Each of the three hydraulic cylinders that move a robot's arm swings about its foot. This is the pivot there; 90 are needed a year.

Measured in mm along its axis from the outer face of the first lug:
- first lug 0 to 12, second lug 49 to 61, both with 16 mm holes. Their plates may be rolled somewhat thick;
- between them the cylinder's bushed eye, 12.5 to 48.5, for a 16 mm pivot.

Duty:
- 15.7 kN at full pressure, pushed through the eye;
- the outer cylinders swing through nearly 100 degrees and the middle one through nearly 115, slowly;
- only the eye's bush may wear, not the lugs;
- fitted from the first lug's side, and removable for a change of cylinder;
- outdoors, with mud and wash-down.

Bending decides the steel. With the load spread over the 36 mm eye and the lugs' centres 49 mm apart, the moment is 7.85 kN × (24.5 − 9) mm = 122 N m. On a 15.96 mm pin that gives 305 MPa. Soft stainless would yield, so the pin is turned from 42CrMo4 and yellow zinc plated.

To keep wear in the bush, the pin must not turn in the lugs. The first 12 mm under the head is 16.025 mm in diameter, a press fit in the first lug. The rest is 15.96 mm and slides through the eye and the second lug.

A 28 mm head, 5 mm thick, stops it on one side. On the other a circlip sits in a groove 63 mm from the head, 2 mm beyond the nominal lugs, so that thick plates still go in. The groove lies outside the lugs and carries no bending.

CAD program (FreeCAD, mm):

```python
"""Foot pin. z = 0 is the first lug's outer face, under the head; the lugs and the eye lie toward -z."""

import FreeCAD as App
import Part
from FreeCAD import Vector

CIRCLIP = {8: (7.6, 0.8, 0.9), 16: (15.2, 1, 1.1)}  # DIN 471: groove, ring, groove width
CLIP_PLAY = 2  # under the circlip of a cylinder's pin, for plates that are rolled thick
RUN = 0.04  # comes off a shaft that runs or slides in its bore
PRESS = 0.025
CLEVIS_GAP = 37
CHEEK_T = 12
CLEVIS_GRIP = CLEVIS_GAP + 2 * CHEEK_T
EYE_PIN = 16
PIN_HEAD = (28, 5)


def turned(profile):
    """Revolves corners (diameter, z) about z; a third number is the chamfer of that corner."""
    spots, corners = [Vector(c[0] / 2, 0, c[1]) for c in profile], []
    for k, corner in enumerate(profile):
        if len(corner) > 2:
            for n in (spots[k - 1], spots[(k + 1) % len(spots)]):
                corners.append(spots[k] + (n - spots[k]).normalize() * corner[2])
        else:
            corners.append(spots[k])
    face = Part.Face(Part.makePolygon(corners + corners[:1]))
    return face.revolve(Vector(0, 0, 0), Vector(0, 0, 1), 360)


def make_pin(diameter, grip, head, high, pressed=0, play=RUN):
    """A headed pivot pin with a circlip groove just past its grip; a length under the head may be a press fit."""
    groove, _, wide = CIRCLIP[diameter]
    d, end = diameter - play, -grip - 3.5
    neck = [(d, -pressed), (diameter + PRESS, 0.5 - pressed), (diameter + PRESS, 0)] if pressed else [(d, 0)]
    pin = turned([
        (0, end), (d, end, 0.8),
        (d, -grip - wide), (groove, -grip - wide), (groove, -grip), (d, -grip),
        *neck,
        (head, 0), (head, high, high / 2 if pressed else 0.5), (0, high),
    ])
    if pressed:
        pin = pin.cut(Part.makeCylinder(diameter / 4, 2, Vector(0, 0, high - 2)))
    return pin


result = make_pin(EYE_PIN, CLEVIS_GRIP + CLIP_PLAY, *PIN_HEAD, CHEEK_T)
Part.show(result)
```
